This is the floor of a bench heater's case, and it carries the power inlet. Millimetres; bench at z 0, x forwards, y across.

The case's mouth at z 4 runs from x -72.8 to 73.8 and is 105.6 wide, with corner radii of 19.8 (rear) and 14.8 (front) and a front bow of 257.8. Its bosses, with 2.4 pilots for 2.9 x 9.5 screws (heads 5.5), end at (-55, ±46, 48) and (59, ±42, 32). Its rear wall is open 53 wide up to z 23.5.

A snap-in rocker needs a 19.2 x 12.9 cut-out in 2 mm. The inlet board's underside lies at z 23.5, holes at (-63, -29) and (-63, -7). The jack below it, 9 x 11, centres on y -18, z 18, mouth at x -72; plugging in pushes 15 N at z 17.

Feet hold you at z 3. Air must enter from below. 3,000 a year.

Floor, inlet panel and posts come out as one injection moulding in flame-retardant PC-ABS. A slide in the mould forms the panel's face and its two openings.

The floor is 2 mm thick, with a lip 11 mm high that fits the case's mouth with 0.3 mm of play. Four hollow posts reach up to the bosses. Their 6.6 mm bores pass the screw heads, and a 2 mm web at the top leaves 7.5 mm of thread in the boss.

The panel is 60 mm wide and rises to z 27, so it overlaps the case's opening by 3.5 mm at the sides and top. Gussets stand on both sides of the switch. The board's two bosses are 18.5 mm tall; 15 N from the plug, 12 mm above the floor, bends each with 7.5 x 12 = 90 N mm, about 4 MPa at the root.

Twenty-two slots of 30 x 4.5 mm open 29 cm² for air.

CAD program (CadQuery, mm):

```python
"""Base."""

from math import radians, sqrt, tan
import cadquery as cq

REAR = -75
FRONT = 76
WIDTH = 110
REAR_R, FRONT_R, BOW_R = 22, 17, 260
BLEND = 1
WALL, DRAFT, FINE_DRAFT = 2.2, 1, 0.5
TAPER = tan(radians(FINE_DRAFT))
BOSS_D, PILOT_D, CLEAR_D = 6, 2.4, 3.4
FOOT_H = 3
BASE_T = 2
BASE_PLAY = 0.3
LIP_H = 11
LIP_T = 1.8
FLOOR_Z = FOOT_H + BASE_T
BACK_X, BACK_W, BACK_Z = -72, 60, 27
POSTS = [(x, side * y, top) for x, y, top in ((-55, 46, 48), (59, 42, 32)) for side in (-1, 1)]
POST_BORE, POST_WALL = 6.6, 1.5
VENT_X, VENT_L, VENT_W, VENT_GRID = 2, 30, 4.5, (7.5, 36, 11, 2)
ROCKER_Y = 11
ROCKER_Z = 15.5
BEZEL = (21, 15, 2)
CASE = (19, 12.7, 11)
JACK_Y = -18
JACK_Z = 17
JACK_W = 9
JACK_H = 11
JACK_AXIS = 6.5
INLET_X = -49
INLET_HOLES = [(-14, -11), (-14, 11)]
INLET_Z = JACK_Z + JACK_AXIS
BACK = cq.Plane(origin=(BACK_X, 0, 0), xDir=(0, -1, 0), normal=(-1, 0, 0))


def outline(rear, front, width, radii, bow, inset=0):
    """Plan with one corner radius at the rear and another at the bowed front."""
    rear, front, half = rear + inset, front - inset, width / 2 - inset
    side = front - (bow - inset - sqrt((bow - inset) ** 2 - half**2))
    return (
        cq.Sketch()
        .segment((side, half), (rear, half))
        .segment((rear, half), (rear, -half))
        .segment((rear, -half), (side, -half))
        .arc((side, -half), (front, 0), (side, half))
        .assemble()
        .vertices("<X")
        .fillet(radii[0] - inset)
        .reset()
        .vertices(">X")
        .fillet(radii[1] - inset)
        .reset()
    )


FOOTPRINT = (REAR, FRONT, WIDTH, (REAR_R, FRONT_R), BOW_R)


def rear_panel():
    lean = (BACK_Z - FLOOR_Z) * TAPER
    return (
        cq.Workplane("XZ")
        .polyline([(BACK_X, FLOOR_Z), (BACK_X + BASE_T, FLOOR_Z), (BACK_X + BASE_T - lean, BACK_Z), (BACK_X, BACK_Z)])
        .close()
        .extrude(BACK_W / 2, both=True)
    )


def cone(bottom, top, height, position):
    return cq.Workplane(obj=cq.Solid.makeCone(bottom, top, height, cq.Vector(*position)))


base = (
    cq.Workplane("XY", origin=(0, 0, FOOT_H))
    .placeSketch(outline(*FOOTPRINT, inset=WALL + BASE_PLAY))
    .extrude(BASE_T + LIP_H, taper=DRAFT)
)
base = base.cut(
    cq.Workplane("XY", origin=(0, 0, FLOOR_Z))
    .placeSketch(outline(*FOOTPRINT, inset=WALL + BASE_PLAY + LIP_T))
    .extrude(LIP_H, taper=-DRAFT)
)
base = base.edges(
    cq.selectors.BoxSelector((-100, -100, FLOOR_Z - 0.1), (100, 100, FLOOR_Z + 0.1))
).fillet(BLEND / 2)
base = base.cut(
    cq.Workplane("XY", origin=(BACK_X, 0, FLOOR_Z)).box(4 * BASE_T, BACK_W, LIP_H, centered=(True, True, False))
)

# Rear panel, and two gussets behind it
base = base.union(rear_panel())
for y in (ROCKER_Y - BEZEL[0] / 2 - 2.5, ROCKER_Y + BEZEL[0] / 2 + 2.5):
    base = base.union(
        cq.Workplane("XY", origin=(BACK_X + BASE_T / 2 + 2, y, FLOOR_Z))
        .rect(4, LIP_T)
        .extrude(ROCKER_Z, taper=FINE_DRAFT)
    )
base = base.cut(
    cq.Workplane(BACK)
    .moveTo(-ROCKER_Y, ROCKER_Z)
    .rect(CASE[0] + 0.2, CASE[1] + 0.2)
    .moveTo(-JACK_Y, INLET_Z - JACK_H / 2)
    .rect(JACK_W + 0.4, JACK_H + 0.4)
    .extrude(-BASE_T)
)

# Hollow posts that reach up to the housing's bosses
for x, y, top in POSTS:
    height = top - FOOT_H
    radius = POST_BORE / 2 + POST_WALL
    base = base.union(cone(radius + height * TAPER, radius, height, (x, y, FOOT_H)))
    height = top - BASE_T - FOOT_H
    radius = POST_BORE / 2
    base = base.cut(cone(radius + height * TAPER, radius, height, (x, y, FOOT_H)))
    base = base.cut(cq.Workplane("XY", origin=(x, y, top)).circle(CLEAR_D / 2).extrude(-BASE_T))

# Bosses for the inlet board, and vents
height = INLET_Z - FLOOR_Z
for dx, dy in INLET_HOLES:
    position = (INLET_X + dx, JACK_Y + dy, FLOOR_Z)
    base = base.union(cone(BOSS_D / 2 + height * TAPER, BOSS_D / 2, height, position))
    base = base.cut(cone(PILOT_D / 2 - height * TAPER, PILOT_D / 2, height, position))
base = base.cut(
    cq.Workplane("XY", origin=(VENT_X, 0, FOOT_H))
    .rarray(*VENT_GRID)
    .slot2D(VENT_L, VENT_W, 90)
    .extrude(BASE_T)
)

result = base
```
